The rover's electronics need a carrier above the battery. It stands on four M4 pillars, 335 mm apart lengthwise and 230 mm across; their middle is the datum, plus to the rear.

It carries, as lengthwise and crosswise positions:
- computer, 90 × 120, at -120, 0; M4 threads at ±45 across. A 60 × 60 heat sink hangs below its middle.
- inertial unit at 0, 0; M4 at ±12 lengthwise.
- two driver boards, 130 × 80, at 0, ±80; fixings 121 × 71.
- power board, 100 × 170, at 124, 0; fixings 91 × 161.

Boards sit on pressed-in standoffs that need 4.2 mm holes. Cooling air rises from a fan under the computer and must reach every board. The loaded carrier enters from below through an opening of 408 × 398 mm, which two sensors narrow to 266 mm across at mid-length. It holds about 1 kg and sees 3 g jolts. Two a year.

About 1 kg at 3 g is only 30 N, so stiffness between the pillars matters more than strength. A flat sheet spanning 335 mm would shake, so both long edges are turned down into 14 mm lips. That lets 1.5 mm 5052 do the job: cut by laser, then two bends with a 1.5 mm inside radius.

The tray is 360 × 262 mm, which holds all the units and passes between the sensors with 2 mm to spare on each side.

Air decides the rest. Eight windows with 6 mm corners are cut under and between the units: one below each driver board, a 70 × 136 mm one below the power board, and four more in the spaces left over. The eighth, 64 × 64 mm, lets the heat sink hang through with 2 mm to spare all round, while the computer's screws still land on sheet beside it.

Twelve 4.2 mm holes take the boards' standoffs; the M4 screws have 4.5 mm holes.

CAD program (CadQuery, mm):

```python
"""Tray."""

import math
import cadquery as cq

CLEAR = {3: 3.4, 4: 4.5, 5: 5.5, 6: 6.6, 8: 9, 10: 11}  # ISO 273 clearance holes
TRAY = (360, 262)
TRAY_T = 1.5
TRAY_LIP = 14
PILLARS = (335, 230)
STANDOFF_D = 4.2
BOARD_INSET = 4.5
DRIVER_BOARD, DRIVER_Y, POWER_BOARD, POWER_X = (130, 80), 80, (100, 170), 124
COMPUTER_X = -120


def grid(length, width, at=(0, 0)):
    return [(at[0] + a * length / 2, at[1] + b * width / 2) for a in (-1, 1) for b in (-1, 1)]


def bend_radius(thickness):
    return thickness if thickness < 3 else math.ceil(1.25 * thickness)


def board_holes(size, at):
    return grid(size[0] - 2 * BOARD_INSET, size[1] - 2 * BOARD_INSET, at)


BOARD_PLACES = [(DRIVER_BOARD, (0, b * DRIVER_Y)) for b in (-1, 1)] + [(POWER_BOARD, (POWER_X, 0))]
STANDOFFS = [point for size, place in BOARD_PLACES for point in board_holes(size, place)]
COMPUTER_SCREWS, IMU_SCREWS = [(COMPUTER_X, a * 45) for a in (-1, 1)], [(a * 12, 0) for a in (-1, 1)]
TRAY_WINDOWS = [(96, 56, (0, b * DRIVER_Y)) for b in (-1, 1)] + [(70, 136, (POWER_X, 0)), (64, 64, (COMPUTER_X, 0))]  # air under the boards and the computer
TRAY_WINDOWS += [(36, 56, (a * 45, 0)) for a in (-1, 1)] + [(70, 44, (COMPUTER_X, b * 94)) for b in (-1, 1)]

length, width = TRAY

# a sheet with a lip turned down along each long side
inside = (
    cq.Workplane("XY", origin=(0, 0, -TRAY_LIP))
    .box(length, width - 2 * TRAY_T, TRAY_LIP - TRAY_T, centered=(True, True, False))
    .edges("|X and >Z")
    .fillet(bend_radius(TRAY_T))
)
part = (
    cq.Workplane("XY", origin=(0, 0, -TRAY_LIP))
    .box(length, width, TRAY_LIP, centered=(True, True, False))
    .edges("|X and >Z")
    .fillet(bend_radius(TRAY_T) + TRAY_T)
    .cut(inside)
)

for d, points in ((CLEAR[4], grid(*PILLARS) + COMPUTER_SCREWS + IMU_SCREWS), (STANDOFF_D, STANDOFFS)):
    part = part.faces(">Z").workplane(origin=(0, 0, 0)).pushPoints(points).hole(d, TRAY_T)

for window_length, window_width, middle in TRAY_WINDOWS:
    window = (
        cq.Workplane("XY")
        .center(*middle)
        .rect(window_length, window_width)
        .extrude(-TRAY_T)
        .edges("|Z")
        .fillet(6)
    )
    part = part.cut(window)

result = part
```
